The shaft joins the rotor of a turbomolecular pump to its motor magnet, at 51,600 rpm. Sizes are in mm, heights from the lower face of the lower bearing.

- Bearings 10 x 22 x 6 at 0 to 6 and 37 to 43. Their inner rings, 14 across, are pushed towards each other.
- Between them the shaft runs through a 14 bore.
- Loose collars, 12 long, lie outside both bearings.
- Rotor hub, aluminium: bore 9.5, heights 55 to 77. Speed and heat open it by an estimated 0.026, and it must stay tight. An M6 nut presses a washer on it with 2.5 kN.
- Magnet carrier: bore 9.5, gripping from −22 to −12, light shrink fit.
- Balance ring: bore 9.53, from −36.5 down to −41, held by an M6 nut below −43.5.
- Two years without service.
- 1,500 a year.

Each neighbour needs its own fit, so the shaft is a row of ground steps. Bearing seats are 10.006 mm across. The rotor's seat is 9.53 mm, which gives 0.03 mm of interference against the 0.026 mm that speed and heat take. The magnet carrier's seat is 9.51 mm. Both are thinner than 10 mm, so the bearings slide over them freely.

Between the bearings the shaft thickens to 13 mm. That forms both shoulders, and clears the 14 mm bore by 0.5 mm. An undercut beside each shoulder lets the grinding wheel run out.

The body ends 1 mm below the hub's top, so the nut presses on the hub and not on the shaft. At the thread relief, 4.6 mm across, 2.5 kN gives 2,500 / 16.6 = 150 MPa.

The steel is 420 stainless, turned, hardened and ground, with the threads left soft. Centres in both ends carry it for grinding, and short tapers lead the shrunk parts on.

CAD program (build123d, mm):

```python
"""Shaft. The lower face of the lower bearing, the brief's zero, lies at z = 79."""

from math import cos, radians
from build123d import *

DOWN = (Align.CENTER, Align.CENTER, Align.MAX)
FLIP = Rot(180, 0, 0)
EDGE = 0.5  # the magnet carrier reaches this far below its magnet
CORE_Z = 43
BELL_Z = 134
NUT_Z = 156
BEARING_Z = (79, 116)
JOURNAL_R = 5
BEARING_W = 6
WAIST, RACE_TOP = (BEARING_Z[0] + BEARING_W, BEARING_Z[1]), BEARING_Z[1] + BEARING_W
COLLAR_H = BELL_Z - RACE_TOP
CAN_Z = CORE_Z - EDGE
CAN_TOP = BEARING_Z[0] - COLLAR_H
WAIST_R, HUB_R, STUD_R, STUD, CENTRE_D, UNDERCUT_R = 6.5, 4.75, 3, 11, 2.5, 0.5
ROTOR_FIT, CAN_FIT, RACE_FIT = 0.015, 0.005, 0.003  # on the radius, ground to the measured bores within 0.001; the races sit on k5
LEAD_R, LEAD_L = HUB_R - 0.25, 1  # lead-in at the outer end of the first and last seat
SHAFT_Z0, SHAFT_Z1 = CAN_Z - 4, NUT_Z - 1  # where the M6 studs begin
UNDERCUTS = [(JOURNAL_R + 0.3, z + way * UNDERCUT_R) for z, way in zip(WAIST, (-1, 1))]
SHAFT_SEATS = [(HUB_R + CAN_FIT, SHAFT_Z0 + LEAD_L, CAN_TOP + 2), (JOURNAL_R + RACE_FIT, CAN_TOP + 2, WAIST[0]),
               (JOURNAL_R + RACE_FIT, WAIST[1], BELL_Z - 2), (HUB_R + ROTOR_FIT, BELL_Z - 2, SHAFT_Z1 - LEAD_L)]  # ground: radius, from, to
STUD_RELIEFS = [(STUD_R - 0.7, STUD_R, SHAFT_Z0 - 2, SHAFT_Z0), (STUD_R - 0.7, STUD_R, SHAFT_Z1, SHAFT_Z1 + 2)]


def turned(outside, inside):
    with BuildPart() as p:
        with BuildSketch(Plane.XZ):
            Polygon(*outside, *(inside[::-1] or [(0, outside[-1][1]), (0, outside[0][1])]), align=None)
        revolve(axis=Axis.Z)
    return p.part


def ring(r0, r1, z0, z1):
    return turned([(r1, z0), (r1, z1)], [(r0, z0), (r0, z1)])


with BuildPart() as p:
    add(ring(0, STUD_R, SHAFT_Z0 - STUD, SHAFT_Z1 + STUD))
    chamfer(p.edges().filter_by(GeomType.CIRCLE), 0.7)
    add([ring(0, *seat) for seat in SHAFT_SEATS] + [ring(0, WAIST_R, *WAIST)])
    add([turned([(LEAD_R, SHAFT_Z0), SHAFT_SEATS[0][:2]], []), turned([SHAFT_SEATS[-1][::2], (LEAD_R, SHAFT_Z1)], [])])
    with BuildSketch(Plane.XZ), Locations(*UNDERCUTS):
        Circle(UNDERCUT_R)
    revolve(axis=Axis.Z, mode=Mode.SUBTRACT)
    add([ring(*relief) for relief in STUD_RELIEFS], mode=Mode.SUBTRACT)
    with Locations(Pos(0, 0, SHAFT_Z1 + STUD), Pos(0, 0, SHAFT_Z0 - STUD) * FLIP):
        Cone(0, CENTRE_D / 2, CENTRE_D * cos(radians(30)), align=DOWN, mode=Mode.SUBTRACT)

result = p.part
```
